Last stage of a planetary wheel drive: this part holds three planets and turns the wheel.

- Datum: the face the wheel seats on; distances run toward the motor.
- Wheel: 50 mm centring bore, web 14 thick in front of the datum; six M8 screws and three 6 mm dowels on a 72 mm circle.
- Seal lip on 100 mm diameter, between 1.5 and 13.5.
- Taper bearing, bore 90, from 15 to 38. Ball bearing, bore 80, from 67 to 83, behind a 1 mm shim, then an M80 x 1.5 nut 7 wide.
- Planets: 32.5 mm over the tips, on a 30 mm radius, needing 39 to 66 with their washers. Pins: 12 mm, 50 long, with a 10.03 mm nose 12 long in front; they must come out again.
- Fixed ring round the planets: 87.5 mm bore.
- Sun: 32.5 mm, entering from the rear; its 22 x 6 pilot bearing sits at 33 to 39.
- Peak: 225 N m, 2,500 N a pin; 7,850 N radially at 39, with 1,570 N along the axle at 110 mm radius.

Both bearings, the wheel's pilot and the planets must run true to one axis, so this is one piece. It is turned from quenched and tempered 42CrMo4, and all outer seats are ground in one holding, between centres. The rear centre blocks the way to the pilot bearing's seat, so that is ground afterwards, with the part set true by the outer seats. The flange's 100 mm rim is the seal's land, hardened and ground.

Between the bearings the body is 85 mm across, which clears the fixed ring by 1.25 all round. Three milled windows, 37 wide and 27 long, leave 2.25 beside each planet. The wedges of steel between them tie front and rear together, so each pin is held at both ends.

The rear pin holes are 12 mm, for sliding. The front ones are reamed to 10 mm and 13 deep, and only they grip. A 6 mm hole runs on to the wheel face: it vents the seat while pressing and later takes a drift.

The M8 threads are 18 deep and stand at angles between the pins. The rear bore is 36 mm, so the sun passes.

The model, in build123d:

```python
"""Output carrier. Its axis is z, rising toward the motor; the face the wheel seats on, the brief's datum, lies at z = -88."""

import math
from build123d import *

PITCH = {2: 0.4, 3: 0.5, 4: 0.7, 5: 0.8, 8: 1.25, 12: 1.75}
TAP_DRILL = {2: 1.6, 3: 2.5, 4: 3.3, 5: 4.2, 8: 6.8, 12: 10.2}
DRILL_POINT = 140
EDGE, LEAD_IN = 0.5, 1
SPIGOT_PLAY = 0.04
LIGHT_PRESS = 0.02
BALL_GRIP = 0.012
HUB_FACE_Z = -102
PILOT_R = 25
WHEEL_BOLT_R = 36
WHEEL_BOLTS = 6
WHEEL_BOLT = 8
WHEEL_DOWELS = 3
WHEEL_DOWEL_D = 6
WHEEL_DOWEL_DEPTH = 9
WHEEL_BOLT_ANGLE, WHEEL_DOWEL_ANGLE = 30, 60  # clear of the planet pins' knock-out holes
CENTRE_HOLE_R = 2.5
MODULE = 1.25
SUN_TEETH = 24
PLANET_TEETH = 24
PLANETS = 3
ORBIT_R = MODULE * (SUN_TEETH + PLANET_TEETH) / 2
PIN_D = 12
PIN_NOSE_D = 10
KNOCK_OUT_D = 6
WINDOW_WIDTH, WINDOW_FLOOR, WINDOW_CORNER, SUN_ROOM_R = 37, 12, 4.5, 18
FLANGE_Z, FLANGE_R, FLANGE_BACK_Z, WHEEL_THREAD = -88, 50, -73, 18
TAPER_BORE = 90
TAPER_T = 23
ANGULAR_BORE, ANGULAR_OD, ANGULAR_B = 80, 110, 16  # 71916 AC
PILOT_BEARING = (10, 22, 6)  # 6900
CUP_Z = FLANGE_BACK_Z + TAPER_T
CAGE_R, OUTPUT_WINDOW_Z, OUTPUT_WINDOW_L = 42.5, -49, 27
SHIM_Z = OUTPUT_WINDOW_Z + OUTPUT_WINDOW_L
SHIM_T = 1
ANGULAR_Z = SHIM_Z + SHIM_T
NUT_Z = ANGULAR_Z + ANGULAR_B
NUT_L = 7
CARRIER_END_Z, RELIEF_Z, RELIEF_WIDTH, RELIEF_DEPTH = NUT_Z + NUT_L, -7.5, 3, 1.2
PILOT_BEARING_Z = OUTPUT_WINDOW_Z - PILOT_BEARING[2]
OUTPUT_NOSE_L = 12
CLOCK_DOWEL_D = 5
FRONT_BEARING = (20, 42, 12)
REAR_BEARING = (15, 35, 11)
STATOR_PIN_D = 4
END_DOWEL_D = 4


def spigot(bore_r, play=SPIGOT_PLAY):
    return bore_r - play / 2


def seat(outside, grip):
    return (outside - grip) / 2


def journal(bore, grip):
    return (bore + grip) / 2


CONE_JOURNAL_R = journal(TAPER_BORE, LIGHT_PRESS)
ANGULAR_SEAT_R, PILOT_SEAT_R, FRONT_SEAT_R = (seat(outside, BALL_GRIP) for outside in (ANGULAR_OD, PILOT_BEARING[1], FRONT_BEARING[1]))
ANGULAR_JOURNAL_R, FRONT_JOURNAL_R, REAR_JOURNAL_R = (journal(bore, BALL_GRIP) for bore in (ANGULAR_BORE, FRONT_BEARING[0], REAR_BEARING[0]))
WHEEL_DOWEL_HOLE, CLOCK_DOWEL_HOLE, STATOR_PIN_HOLE, END_DOWEL_HOLE = (diameter - LIGHT_PRESS for diameter in (WHEEL_DOWEL_D, CLOCK_DOWEL_D, STATOR_PIN_D, END_DOWEL_D))
CARRIER_OUT = [(spigot(PILOT_R), HUB_FACE_Z, EDGE), (spigot(PILOT_R), FLANGE_Z), (FLANGE_R - 0.6, FLANGE_Z), (FLANGE_R, FLANGE_Z + 2), (FLANGE_R, FLANGE_BACK_Z, EDGE),
               (CONE_JOURNAL_R, FLANGE_BACK_Z), (CONE_JOURNAL_R, CUP_Z - 1, LEAD_IN), (CAGE_R, CUP_Z - 1), (CAGE_R, SHIM_Z, EDGE), (ANGULAR_JOURNAL_R, SHIM_Z),
               (ANGULAR_JOURNAL_R, RELIEF_Z), (ANGULAR_BORE / 2 - RELIEF_DEPTH, RELIEF_Z), (ANGULAR_BORE / 2 - RELIEF_DEPTH, RELIEF_Z + RELIEF_WIDTH),
               (ANGULAR_BORE / 2, RELIEF_Z + RELIEF_WIDTH), (ANGULAR_BORE / 2, CARRIER_END_Z, LEAD_IN)]
CARRIER_IN = [(0, PILOT_BEARING_Z - 2), (PILOT_BEARING[1] / 2 - 1.5, PILOT_BEARING_Z - 2), (PILOT_BEARING[1] / 2 - 1.5, PILOT_BEARING_Z), (PILOT_SEAT_R, PILOT_BEARING_Z),
              (PILOT_SEAT_R, OUTPUT_WINDOW_Z, EDGE), (SUN_ROOM_R, OUTPUT_WINDOW_Z), (SUN_ROOM_R, CARRIER_END_Z, LEAD_IN)]


def around(radius, count, start=0):
    """Evenly spaced places on a circle."""
    return [(radius * math.cos(a), radius * math.sin(a)) for a in (math.radians(start + 360 * k / count) for k in range(count))]


WHEEL_BOLT_AT = around(WHEEL_BOLT_R, WHEEL_BOLTS, WHEEL_BOLT_ANGLE)
WHEEL_DOWEL_AT = around(WHEEL_BOLT_R, WHEEL_DOWELS, WHEEL_DOWEL_ANGLE)
PLANET_AT = around(ORBIT_R, PLANETS)


def at(places, station):
    return [(x, y, station) for x, y in places]


def half_section(outside, inside=None):
    """The section to revolve; without an inside it reaches the axis."""
    corners = [*outside, *reversed(inside if inside is not None else [(0, outside[0][1]), (0, outside[-1][1])])]
    with BuildSketch(Plane.XZ) as section:
        Polygon(*[corner[:2] for corner in corners], align=None)
        for radius, station, size in (corner for corner in corners if len(corner) > 2):
            corner = vertices().sort_by_distance((radius, station, 0))[0]
            chamfer(corner, size) if size > 0 else fillet(corner, -size)
    return section.sketch


def mouth(diameter):
    """Chamfer at the mouth of a tapped or reamed hole."""
    return 0.2 if diameter < 3 else 0.3 if diameter < 5 else 0.5 if diameter < 10 else 0.8


def point_length(diameter):
    return diameter / 2 / math.tan(math.radians(DRILL_POINT / 2))


def drilled_depth(thread, depth):
    return depth + 3 * PITCH[thread]


def tapped_hole(thread, depth):
    """A blind tapped hole from z = 0 downward, with its chamfer and the drill's point."""
    core, deep, edge = TAP_DRILL[thread], drilled_depth(thread, depth), mouth(thread)
    with BuildPart() as hole:
        revolve(half_section([(core / 2, -deep), (core / 2, -depth), (thread / 2, -depth), (thread / 2, -edge), (thread / 2 + edge, 0)], [(0, -deep - point_length(core)), (0, 0)]), Axis.Z)
    return hole.part


def ream_drill(diameter):
    return round(diameter, 1) - 0.2


def reamed_hole(diameter, depth, chamfered=True):
    """A blind reamed hole from z = 0 downward; the drill goes 1 deeper."""
    core, edge = ream_drill(diameter), mouth(diameter)
    top = [(diameter / 2, -edge), (diameter / 2 + edge, 0)] if chamfered else [(diameter / 2, 0)]
    with BuildPart() as hole:
        revolve(half_section([(core / 2, -depth - 1), (core / 2, -depth), (diameter / 2, -depth), *top], [(0, -depth - 1 - point_length(core)), (0, 0)]), Axis.Z)
    return hole.part


def planet_window(station, length):
    """The room of the planet that stands on +x, open to the outside."""
    with BuildPart() as window:
        with BuildSketch(Plane.YZ.offset(WINDOW_FLOOR)):
            with Locations((0, station + length / 2)):
                RectangleRounded(WINDOW_WIDTH, length, WINDOW_CORNER)
        extrude(amount=CAGE_R)
    return window.part


with BuildPart() as carrier:
    revolve(half_section(CARRIER_OUT, [(CENTRE_HOLE_R, HUB_FACE_Z), (0, HUB_FACE_Z + CENTRE_HOLE_R), *CARRIER_IN]), Axis.Z)
    with PolarLocations(0, PLANETS):
        add(planet_window(OUTPUT_WINDOW_Z, OUTPUT_WINDOW_L), mode=Mode.SUBTRACT)
    with Locations(*at(PLANET_AT, CARRIER_END_Z)):
        CounterSinkHole(PIN_D / 2, PIN_D / 2 + EDGE, CARRIER_END_Z - SHIM_Z + 1, counter_sink_angle=90)
    with Locations(*at(PLANET_AT, OUTPUT_WINDOW_Z)):
        add(reamed_hole(PIN_NOSE_D, OUTPUT_NOSE_L + 1, chamfered=False), mode=Mode.SUBTRACT)
        Hole(KNOCK_OUT_D / 2)  # it vents the seat; the pressed nose seals it
    with Locations(*at(WHEEL_BOLT_AT, FLANGE_Z)):
        add(tapped_hole(WHEEL_BOLT, WHEEL_THREAD), rotation=(180, 0, 0), mode=Mode.SUBTRACT)
    with Locations(*at(WHEEL_DOWEL_AT, FLANGE_Z)):
        add(reamed_hole(WHEEL_DOWEL_HOLE, WHEEL_DOWEL_DEPTH), rotation=(180, 0, 0), mode=Mode.SUBTRACT)

result = carrier.part
```
